Twelve wound teeth, each a 44 mm long pack of sheets, form the stator ring of a ten-pole servo motor, and this sheet makes up the main part of every pack. Measured from the motor's axis, a rotor 32.2 mm across turns inside with a 0.4 mm air gap at up to 4,500 r/min, a housing with a 55 mm bore shrinks on outside with 0.08 mm of interference, and the next teeth stand 30° away on both sides. Each tooth carries 46 turns of 0.5 mm wire over 0.2 mm film, the finished ring is welded outside and clocked by a 2.5 mm dowel that reaches in to a radius of 26.8 mm, and a year's motors take 96 million sheets.

The field alternates at 4,500 / 60 x 5 = 375 Hz, so the core is built of thin insulated sheets. They are stamped from 0.5 mm M400-50A, the only sensible process for 96 million.

The bore is 33 mm and the outside 55.08. The tooth is 4.7 mm wide and gathers the flux of an 8.6 mm pitch. Half of it turns each way into the yoke, which narrows from 3.1 mm beside the tooth to 2.1 mm at the joints, under the weld notches. Shoes narrow the slot's mouth to 1.2 mm, since the coil is wound before the ring is closed.

A round tongue on one side enters the next tooth's groove with 0.02 mm of play in radius. Two half-sheared pegs, 1.2 mm across, lock sheet to sheet. Notches at the outer corners keep the weld seams below the shrink fit. Every sheet has the dowel's keyway, so all twelve teeth come from one die.

The model, in FreeCAD:

```python
"""Stator lamination."""

import math
import FreeCAD as App
import Part
from FreeCAD import Vector

DOWEL_L = 3
TEETH = 12
SHEET = 0.5
STATOR_D, STATOR_BORE = 55.08, 33  # the housing is shrunk on at 180 C
TOOTH_W, SLOT_IN, SLOT_OUT, SLOT_MOUTH, TIP_T = 4.7, 17.9, 24.3, 1.2, 0.9
TONGUE_AT, TONGUE_R, BACK_KEYWAY = 26.3, 0.5, (26.6, 2.6)  # the keyway's floor and width
WELD_NOTCH = 0.3  # keeps the seams between the segments under the shrink fit
LOCK_D, LOCK_H, STATOR_LOCKS = 1.2, 0.25, [(20.5, 0), (25, 0)]  # half-sheared interlocks
LINER_T = 0.2
COIL_HALF = TOOTH_W / 2 + LINER_T


def turned(point, angle):
    c, s = math.cos(math.radians(angle)), math.sin(math.radians(angle))
    return Vector(point[0] * c - point[1] * s, point[0] * s + point[1] * c, 0)


def segment(thickness):
    """One tooth along +x with its share of the yoke: a tongue on one side, its groove on the other, a keyway in its back."""
    half, bore, flank = 180 / TEETH, STATOR_BORE / 2, TOOTH_W / 2
    tip = half - math.degrees(SLOT_MOUTH / 2 / bore)
    side = [
        turned((bore, 0), tip),
        turned((bore + TIP_T, 0), tip),
        Vector(SLOT_IN, COIL_HALF + LINER_T, 0),
        Vector(SLOT_IN, flank, 0),
        Vector(SLOT_OUT, flank, 0),
        Vector(SLOT_OUT, SLOT_OUT * math.tan(math.radians(half)), 0),
        turned((STATOR_D / 2, 0), half),
    ]
    other = [Vector(p.x, -p.y, 0) for p in side]
    back = Part.Arc(other[-1], Vector(STATOR_D / 2, 0, 0), side[-1]).toShape()
    front = Part.Arc(side[0], Vector(bore, 0, 0), other[0]).toShape()
    outline = Part.Wire(
        Part.makePolygon(other).Edges + [back] + Part.makePolygon(side[::-1]).Edges + [front]
    )
    body = Part.Face(outline).extrude(Vector(0, 0, thickness))

    tongue = Part.makeCylinder(TONGUE_R - 0.02, thickness, turned((TONGUE_AT, 0), half))
    groove = Part.makeCylinder(TONGUE_R, thickness, turned((TONGUE_AT, 0), -half))
    notches = [Part.makeCylinder(WELD_NOTCH, thickness, p) for p in (side[-1], other[-1])]
    keyway = Part.makeBox(
        DOWEL_L, BACK_KEYWAY[1], thickness, Vector(BACK_KEYWAY[0], -BACK_KEYWAY[1] / 2, 0)
    )
    return body.fuse(tongue).cut([groove, keyway] + notches).removeSplitter()


sheet = segment(SHEET)
for x, y in STATOR_LOCKS:
    sheet = sheet.cut(Part.makeCylinder(LOCK_D / 2, LOCK_H, Vector(x, y, 0)))
    sheet = sheet.fuse(Part.makeCylinder(LOCK_D / 2, LOCK_H, Vector(x, y, SHEET)))

result = sheet.removeSplitter()
Part.show(result)
```
